Coloured lights shine up from inside a small robot, and a ceiling camera must read a printed code above them. This part keeps that light from coming through around and behind the code. Datum: centre of the marker disc, y to the robot's rear.

- Below: a white plastic disc, 148 mm in diameter, which passes some light. Its top is flat.
- Lights: on a 136 mm circle under the disc.
- Pins: 2 mm in diameter at x = ±30, y = 46, standing 1 mm above the disc. They must also locate the code above.
- Above: the code card, 102 mm square and 0.3 mm thick, stuck on to this part.
- No reflections of room lamps towards the camera.
- Must not overhang the disc, which people grip.
- 50 a year, and replaceable by the user.

Blocking light and not reflecting it both point to matt black card. It is cheap to replace, bonds well on both faces and is cut by laser, with no die to buy for 50 a year.

At 147 mm it covers the ring of lights with 5.5 mm to spare and stops 0.5 mm inside the disc's edge, where fingers would otherwise peel it. At 0.3 mm thick it leaves 0.7 mm of pin for the code card.

One pin has a 2.1 mm round hole, which fixes the position. The other has a slot, 3.1 mm long and 2.1 mm high, pointing at the first. The slot takes up errors in pin spacing but still stops the card turning, so it goes on by hand without buckling.

CAD program (build123d, mm):

```python
"""Glare mask. Matt card that keeps the ring's light out of the ceiling camera."""

from build123d import *

MASK_D = 147
CARD_T = 0.3
TAG_PINS_APART, TAG_PINS_Y, TAG_PIN_HOLE, TAG_PIN_SLOT = 60, 46, 2.1, 3.1  # in the tag's rear margin


def grid(dx, dy, nx=2, ny=2, at=(0, 0)):
    """Points of a pattern centred on a place."""
    return [(at[0] + (i - (nx - 1) / 2) * dx, at[1] + (j - (ny - 1) / 2) * dy) for j in range(ny) for i in range(nx)]


def row(count, pitch, at=(0, 0)):
    return grid(pitch, 0, count, 1, at)


TAG_PINS = row(2, TAG_PINS_APART, (0, TAG_PINS_Y))
outline = Circle(MASK_D / 2)

with BuildPart() as card:
    with BuildSketch():
        add(outline)
        with Locations(TAG_PINS[0]):
            Circle(TAG_PIN_HOLE / 2, mode=Mode.SUBTRACT)
        with Locations(TAG_PINS[1]):
            SlotOverall(TAG_PIN_SLOT, TAG_PIN_HOLE, mode=Mode.SUBTRACT)
    extrude(amount=CARD_T)

result = card.part
```
